A pipette shows its volume on three stacked digit rings. The middle one shows whole microlitres. Heights count from its lower end, which rests on the tens ring.

- Spindle: 10.8 mm in diameter at 0, narrowing to 10.6 at 10. The tenths ring begins at 10.2.
- Two pinions turn on an axle 10.5 mm from the spindle's axis. Each has eight leaves, 0.9 mm wide, reaching 3.45 mm.
- The upper pinion starts at 8.2. Each quarter turn of it must advance this ring one digit, 36°.
- The lower pinion reaches up to 2.85, but every other leaf ends at 1.6. Once a turn this ring must move it a quarter turn, and otherwise keep it from turning.
- Room round the ring: 19.2 mm across.
- Digits 0 to 9 are read from the side through a 6 mm wide opening.
- Setting torque: at most 40 N·mm.
- Must stay legible and free-running after 121 °C steam.
- 10,000 a year.

Each carry has to be exact and the ring must then stay put, so teeth, lock and digit drum are one moulding. PEI keeps its shape in the autoclave and takes pad-printed digits.

Above the drum are twenty teeth. A quarter turn of the eight-leaf pinion passes two leaves, hence two teeth: 2 / 20 of a turn, or one digit. Below it are just two teeth, which move the lower pinion once a turn. A disc of 8.1 mm radius above them blocks the pinion's long leaves except at one gap, between those two teeth.

If all the setting torque reached one upper tooth, it would carry 40 / 8.1 = 5 N. Over a 1.4 mm lever and a root 1.2 mm thick and 1.8 mm high, that is 16 MPa.

The drum is 18.4 mm across, so the digits stand 5.8 mm apart and about one fills the opening. Fine grooves separate them. The bore tapers like the spindle and keeps 0.14 mm of play all along.

The part in build123d (millimetres):

```python
"""Units ring."""

from math import cos, radians, sin, tan
from build123d import *

CUT = Mode.SUBTRACT
DRAFT = 0.6
COUNTER_Z, RING_PITCH, SPINDLE_D, SPINDLE_L = 40.5, 10, 11, 25.7
DRUM_D, TOOTH_R, ROOT_R, TOOTH_W, RING_PLAY = 18.4, 8.1, 6.7, 1.2, 0.14
DISC_Z, DRUM_Z, DRUM_TOP = 1.8, 3, 8.2


def lean(length, taper=DRAFT):
    """What a drafted wall moves in over this length."""
    return abs(length) * tan(radians(taper))


def boss(d, z0, z1, mode=Mode.ADD, at=(0, 0), plane=Plane.XY, taper=DRAFT):
    """A round boss or hole in the part being built: d across at z0, narrowing toward z1."""
    base = Plane(plane.from_local_coords((*at, z0)), plane.x_dir, plane.z_dir * (1 if z1 > z0 else -1))
    length = abs(z1 - z0)
    add(Solid.make_cone(d / 2, d / 2 - lean(length, taper), length, base) if taper else Solid.make_cylinder(d / 2, length, base), mode=mode)


def leaves(reach, width, angles, z0, z1):
    """Round-tipped counter teeth, in the part being built."""
    with BuildSketch(Plane.XY.offset(z0)) as outline:
        for angle in angles:
            with Locations(Rot(0, 0, angle) * Pos(reach - 1.5, 0)):
                SlotOverall(3, width)
    extrude(outline.sketch, z1 - z0)


level = COUNTER_Z + RING_PITCH
top = DRUM_TOP
carries = True
driven = True

with BuildPart() as part:
    boss(2 * ROOT_R, 0, RING_PITCH, taper=0)
    boss(DRUM_D, DRUM_Z, top)
    if carries:
        boss(2 * TOOTH_R, DISC_Z, DRUM_Z, taper=0)
        with BuildSketch(Plane.XY.offset(DISC_Z)):
            Polygon(*[(r * cos(radians(a)), r * sin(radians(a))) for r, a in ((ROOT_R, 9), (9, 9), (9, 27), (ROOT_R, 27))], align=None)
        extrude(amount=DRUM_Z - DISC_Z, mode=CUT)
        leaves(TOOTH_R - 0.05, TOOTH_W, (9, 27), 0.2, DRUM_Z)
    if driven:
        leaves(TOOTH_R, TOOTH_W, range(9, 360, 18), top, RING_PITCH)
    with PolarLocations(DRUM_D / 2, 10):
        add(Solid.make_cone(0.25, 0.35, top - DRUM_Z, Plane.XY.offset(DRUM_Z)), mode=CUT)
    boss(SPINDLE_D + RING_PLAY - 2 * lean(level - COUNTER_Z), 0, min(RING_PITCH, COUNTER_Z + SPINDLE_L - level), CUT)

result = part.part
```
